- Pin for the pivots of a tilting table: its two main hinges and both ends of its two lifting cylinders.
- At each pivot a 68 mm wide eye sits between two 15 mm lugs. The lugs' inner faces are 70 apart and their outer faces 100. All bores are 30 mm.
- Worst load: 50 kN across the pin, from a cylinder at full pressure.
- Motion: slow swings of up to 85°, some dozens a day.
- Must come out for service, and must not wander out by itself.
- Water and stone slurry reach it.
- 360 a year.

Bending governs. The 50 kN enters over the 68 mm eye and leaves at the middles of the lugs, so the moment is 25,000 × (42.5 - 17) = 640 N m. On a 29.8 mm pin that makes 245 MPa, above the yield of mild steel, so I choose 42CrMo4. Double shear is only 36 MPa.

The pin is turned against the tailstock. A head 40 across and 6 thick stops it on one side. On the other, a 28.6 mm groove takes a standard 30 mm circlip. The groove starts 100.4 from the head and is 1.6 wide, which leaves 0.5 of end play over the lugs with the 1.5 circlip against its far wall.

The 0.2 play in the bores lets it go in by hand, and a chamfered tip finds the far lug. Zinc plating guards the head and the tip against the water, but the swinging eyes and the slurry rub it off the shank. The pin has no grease passage, so it must go in coated with waterproof grease, and be drawn, cleaned and greased again at each service.

CAD program (build123d, mm):

```python
"""Hinge pin."""

from build123d import *

PLATE = 15
STRINGER = 70
PIN = 30
PIN_PLAY = 0.2
PIN_GRIP = STRINGER + 2 * PLATE + 0.4
CLIP_GROOVE, CLIP_T = 28.6, 1.5  # DIN 471 30 x 1.5


def turned(profile):
    """Revolves a profile of (diameter, z) about z."""
    with BuildSketch(Plane.XZ) as sketch:
        Polygon(*[(d / 2, z) for d, z in profile], align=None)
    revolve(sketch.sketch, Axis.Z)


grip = PIN_GRIP

d, land = PIN - PIN_PLAY, grip + CLIP_T + 0.1
with BuildPart() as p:
    turned([(0, -6), (38, -6), (40, -5), (40, 0), (d, 0), (d, grip), (CLIP_GROOVE, grip), (CLIP_GROOVE, land), (d, land), (d, grip + 5), (d - 2, grip + 7), (0, grip + 7)])

result = p.part
```
